Inside a robot's ear a microphone sits close to a speaker, and it should hear the room through its own port and not the speaker through the ear's inside. The microphone's flat face, the datum, is 6 mm across with a 1 mm opening in its middle; the cap's inner face lies 0.7 mm above it with a 2 mm port on the same axis, and a light guide surrounds the place with a 6.6 mm hole. The part that joins the two is needed 100 times a year, and must not push the cap off its seat.

What is needed is a soft, closed wall round the sound's path. A foam ring 1 mm thick is squeezed to the 0.7 mm gap, by 30%, which closes it against small errors in height and presses only lightly on the cap.

The outside is 6 mm, the same as the microphone's face, so the ring is easily centred by eye when it is glued on and stays 0.3 mm clear of the light guide. The bore is 3 mm. That leaves the 2 mm port open even if the cap sits 0.5 mm off centre, and keeps a sealing width of 1.5 mm.

Rings this small are cut by laser, many from one strip of foam sheet.

The model, in build123d:

```python
"""Microphone gasket."""

from build123d import *

MIC_SIZE = (6, 2.7)
MIC_GASKET = (3, 1)
CUT = Mode.SUBTRACT
UP = (Align.CENTER, Align.CENTER, Align.MIN)


def rounds(d, z0, z1, at=((0, 0),), mode=Mode.ADD):
    """Upright bosses, or holes with mode=CUT."""
    with Locations(*[(x, y, z0) for x, y in at]):
        Cylinder(d / 2, z1 - z0, align=UP, mode=mode)


def flat_ring(outside, inside, t, holes=()):
    """A ring cut from sheet; holes: (diameter, places)."""
    with BuildPart() as p:
        rounds(outside, 0, t)
        for d, at in ([(inside, [(0, 0)])] if inside else []) + list(holes):
            rounds(d, 0, t, at, CUT)
    return p.part


result = flat_ring(MIC_SIZE[0], *MIC_GASKET)
```
